An air cylinder raises and lowers an intake arm at the bow of a workboat. Design the fitting that joins the cylinder's rod end to the arm. There are two on each boat, four a year.

- The arm is a 20 × 20 mm aluminium bar with a slot for M5 nuts along the middle of its top face. Take the middle of that face as datum.
- The rod end is an eye 12 mm wide and 15 mm in outside diameter, on a 6 mm pin. The pin lies across the arm, 14 mm above the datum, and the eye's middle is 10 mm inboard of it.
- The cylinder pushes with 121 N and pulls with 104 N, at about 35° to the arm. The eye turns a few degrees on its pin.
- Inboard, the nearest moving part is 65 mm from the datum.
- It is dipped in sea water and works in sun and sand.

The pin is offset from the bar, so the fitting has to reach sideways. Printed in PA12, that costs nothing extra, and the nylon neither rusts nor sets up corrosion with the aluminium arm.

A 5 mm flange, 60 mm long, lies on the arm and overhangs it by 11 mm on the inboard side. Two M5 screws, 44 mm apart in the slot, stand fore and aft of the lugs, where a key can reach them.

The lugs are 4 mm thick with a 12.4 mm gap, which leaves the eye 0.4 mm of play. With the pin at 14 mm, the eye clears the flange by 1.5 mm. The holes are 6.2 mm, chamfered outside so that the pin enters easily.

Each lug takes half of 121 N: 60 / (6 × 4) = 2.5 MPa under the pin. The lugs widen from 18 mm round the pin to 26 mm at the flange, to take the push along the arm.

The part in OpenSCAD (millimetres):

```openscad
// Arm fork.

$fn = 96;

half = 10;
lug = 5;
m5 = 5.5;
post_x = 190;
arm_x = 200;
eye_w = 24;
eye_gap = 12.4;
eye_lug = 4;
eye_pin = 6;
eye_screw = 22;

base = [-half, 21, -30, 30];
corner = 3;
screws = [[0, -eye_screw], [0, eye_screw]];
height = eye_w - half;
gap = eye_gap;
thick = eye_lug;
hole = eye_pin;
root = 13;
shift = arm_x - post_x;
eps = 0.01;

// The chamfer at the mouth of a bore that runs up along z.
module lead_in(d, size = 0.5) {
    translate([0, 0, -eps])
        cylinder(h = size + 2 * eps, r1 = d / 2 + size + eps, r2 = d / 2 - eps);
}

module plate() {
    difference() {
        linear_extrude(lug)
            offset(r = corner) offset(delta = -corner)
                translate([base[0], base[2]])
                    square([base[1] - base[0], base[3] - base[2]]);
        for (p = screws)
            translate([p[0], p[1], -eps])
                cylinder(h = lug + 2 * eps, d = m5);
    }
}

// One cheek of the fork, drawn in y and z; its foot sinks into the plate.
module cheek() {
    rotate([90, 0, 90])
        linear_extrude(thick)
            difference() {
                union() {
                    polygon([
                        [-root, lug - 1], [root, lug - 1], [root, lug],
                        [9, height], [-9, height], [-root, lug]
                    ]);
                    translate([0, height]) circle(9);
                }
                translate([0, height]) circle(d = hole + 0.2);
            }
}

union() {
    plate();
    difference() {
        for (x = [shift - gap / 2 - thick, shift + gap / 2])
            translate([x, 0, 0]) cheek();
        for (s = [-1, 1])
            translate([shift + s * (gap / 2 + thick), 0, height])
                rotate([0, -s * 90, 0])
                    lead_in(hole + 0.2);
    }
}
```
